The cover of a small indoor clip-on instrument swings on this pin. It has to stay in the cover for life while the base turns freely on it. Distances are along the hinge axis from its middle.

- Base knuckle: from -5 to 5 mm, bore 2.2 mm.
- Cover straps: from 5.2 to 9.0 mm on both sides, bore 1.98 mm, in nylon.
- The pin goes in from one end, through all three, and may not stand out beyond the straps.
- Load: up to 42 N across the axis, shared by the two straps.
- No rust at -20 to 55 °C indoors, and no upkeep.
- 100,000 a year.

Plain wire already has the right form, so the pin is stainless 304 wire, cut to 18 mm and chamfered in a heading press. That length ends flush with both straps. At 2 mm across it has 0.2 mm of play in the knuckle and presses lightly into the 1.98 mm strap bores.

Taken as a beam on the middles of the straps, 14.2 mm apart, with 42 N spread over the knuckle, it bends with 97 Nmm. The stress is 97 / (π x 2³ / 32) = 123 MPa, low for this wire.

Chamfers of 0.35 mm at both ends lead it through the three bores. A light press in nylon can creep loose, so a knurl is rolled afterwards over the first 3.5 mm of the end that enters last. There it bites into one strap without having scraped through the other bores. The shape here is the plain blank.

The part in OpenSCAD (millimetres):

```openscad
// Hinge pin, along z from one end at z = 0; the middle that the brief measures from is at z = 9.

$fn = 96;

PIN_D = 2;
PIN_L = 18;
PIN_CHAMFER = 0.35;

module pin() {
    rotate_extrude()
        polygon([
            [0, 0],
            [PIN_D / 2 - PIN_CHAMFER, 0],
            [PIN_D / 2, PIN_CHAMFER],
            [PIN_D / 2, PIN_L - PIN_CHAMFER],
            [PIN_D / 2 - PIN_CHAMFER, PIN_L],
            [0, PIN_L]
        ]);
}

pin();
```
